A drive wheel slides onto a keyed axle and needs something on its outer face to hold it there.

- Wheel: flat outer face 66 mm across, inside a 68 mm flange that sometimes rolls on bare steel plate. Its bore is 10 mm, opened to 11 mm at the face.
- Axle: ends 0.1 mm below the wheel's face, with a central M4 thread. The screw's head is 8 mm across.
- Wheel threads: three M3, equally spaced on a 15 mm radius about the axle.
- The part must press the wheel against a shoulder at its inner end when the M4 screw is tightened.
- Surroundings: spatter, rust and grinding dust.
- Quantity: 3,000 a year, two to a carriage.

The 8 mm screw head would drop into the 11 mm mouth of the bore, so a plate has to bridge it. A flat disc does that with no forming, laser-cut from 1 mm stainless 304, which needs no coating against rust.

The centre hole is 4.5 mm for the M4 axle screw. Three 3.4 mm holes on a 15 mm radius fix the disc to the wheel. When the axle screw is tightened the disc can bow by only 0.1 mm before it meets the axle's end, so 1 mm of thickness is enough and the wheel stays clamped.

At 58 mm across, the disc's edge lies 5 mm inside the flange and never touches the plate on which the flange rolls.

The model, in FreeCAD:

```python
"""Wheel disc."""

import math
import FreeCAD as App
import Part
from FreeCAD import Vector

CLEAR = {3: 3.4, 4: 4.5, 5: 5.5, 6: 6.6, 8: 9}


def sin(angle):
    return math.sin(math.radians(angle))


def cos(angle):
    return math.cos(math.radians(angle))


def polar(r, angle, centre=(0, 0)):
    return (centre[0] + r * cos(angle), centre[1] + r * sin(angle))


WHEEL_SCREWS = [polar(15, 120 * k - 38) for k in range(3)]
WHEEL_DISC_D, WHEEL_DISC_T = 58, 1
WHEEL_DISC_HOLES = [((0, 0), CLEAR[4]), *[(p, CLEAR[3]) for p in WHEEL_SCREWS]]

cap = Part.makeCylinder(WHEEL_DISC_D / 2, WHEEL_DISC_T)
for centre, d in WHEEL_DISC_HOLES:
    cap = cap.cut(Part.makeCylinder(d / 2, WHEEL_DISC_T + 2, Vector(*centre, -1)))

result = cap
Part.show(result)
```
